- Job: the finger-and-thumb grip by which an inside caliper is rocked in a bore.
- Datum: the caliper's pivot axis, heights upward.
- It is held in a spool on the pivot. The spool has a plain 2.55 mm socket from 2.95 mm down to a floor at 0.6 mm, then an M2.5 × 0.45 thread that runs out at −2.95 mm.
- A spring strip with a 2.6 mm hole slides on it and keeps it central. The strip's top face rises to about 29 mm and must never wedge.
- Knock: 20 N sideways at the middle of the grip.
- Top no higher than 70 mm, for the storage case.
- Hands and tool are oily.
- Needed: 3,000 a year.

The socket and the spring's hole call for a slender 2.5 mm stem, and oily fingers for a thicker, rough grip. Both are turned in one piece from 42CrMo4.

The grip is 6.3 mm across with a diamond knurl, from 30.5 to 50.3 mm, and has a domed end. A 20 N knock at 40.4 mm bends the stem most at the socket's mouth: 20 × 37.5 / 1.53 = 490 MPa. Hardening to about 38 HRC covers that. The thread stops at 0.9 mm, so plain stem fills the socket's mouth. A thread root there would see about 1,030 MPa. The thread's run-out tightens on the socket's floor and sets the height.

The stem widens to 2.8 mm under the grip. It fills a 2.6 mm hole only at 29.3 mm, above the spring's highest place.

The grip is knurled first, then held while the stem is cut, since the thin stem couldn't bear the knurling.

The model, in FreeCAD:

```python
"""Handle."""

import FreeCAD as App
import Part
from FreeCAD import Vector
from math import asin, cos, pi, radians, sin, tan

GRIP_D, GRIP_FROM, GRIP_TO, GRIP_DOME, GRIP_TEETH = 6.3, 30.5, 50.3, 0.7, 22
STEM_D, NECK_D, NECK_L = 2.5, 2.8, 1.8
STEM_TIP = -2.8
KNURL_ANGLE, KNURL_STOCK = 120, 0.05  # diamond knurls, rolled to full points
EDGE = 0.3  # chamfers
SEAM_ANGLE = 1.6  # puts the seam of the grip's chamfer in a groove, between two points

ORIGIN, AXIS = Vector(0, 0, 0), Vector(0, 0, 1)


def knurl(d, teeth, start, end):
    """A drum of four-sided points, between grooves at 45 degrees, that reaches past both heights."""
    pitch = pi * d / teeth
    depth = pitch / 2 / tan(radians(KNURL_ANGLE / 2))
    columns, rows = range(2 * teeth), range(int(2 * start / pitch) - 1, int(2 * end / pitch) + 3)

    def corner(i, j):
        r = d / 2 if (i + j) % 2 else d / 2 - depth
        return Vector(r * cos(pi * i / teeth), r * sin(pi * i / teeth), j * pitch / 2)

    points = [(i, j) for i in columns for j in rows if (i + j) % 2]
    flanks = [[(i, j), (i + a, j), (i, j + b)] for i, j in points for a in (1, -1) for b in (1, -1) if j + b in rows]
    ends = [[(i, j) for i in columns] for j in (rows[0], rows[-1])]
    faces = [
        Part.Face(Part.makePolygon([corner(*c) for c in face + face[:1]]))
        for face in flanks + ends
    ]
    return Part.Solid(Part.Shell(faces))


def turned_grip():
    grip = GRIP_D / 2 + KNURL_STOCK
    top = GRIP_TO + GRIP_DOME
    dome_r = (grip**2 + GRIP_DOME**2) / (2 * GRIP_DOME)
    half = asin(grip / dome_r) / 2
    points = [
        Vector(0, 0, top),
        Vector(0, 0, GRIP_FROM),
        Vector(grip - EDGE, 0, GRIP_FROM),
        Vector(grip, 0, GRIP_FROM + EDGE),
        Vector(grip, 0, GRIP_TO),
    ]
    edges = [Part.LineSegment(a, b).toShape() for a, b in zip(points, points[1:])]
    middle = Vector(dome_r * sin(half), 0, top - dome_r * (1 - cos(half)))
    edges.append(Part.Arc(points[-1], middle, points[0]).toShape())
    profile = Part.Face(Part.Wire(edges))
    return profile.revolve(ORIGIN, AXIS, 360).rotated(ORIGIN, AXIS, SEAM_ANGLE)


def turned_stem():
    points = [
        (0, STEM_TIP), (STEM_D / 2 - EDGE, STEM_TIP), (STEM_D / 2, STEM_TIP + EDGE),
        (STEM_D / 2, GRIP_FROM - NECK_L), (NECK_D / 2, GRIP_FROM), (0, GRIP_FROM),
        (0, STEM_TIP),
    ]
    profile = Part.Face(Part.makePolygon([Vector(x, 0, z) for x, z in points]))
    return profile.revolve(ORIGIN, AXIS, 360)


drum = knurl(GRIP_D, GRIP_TEETH, GRIP_FROM, GRIP_TO + GRIP_DOME)

result = turned_grip().common(drum).fuse(turned_stem())
Part.show(result)
```
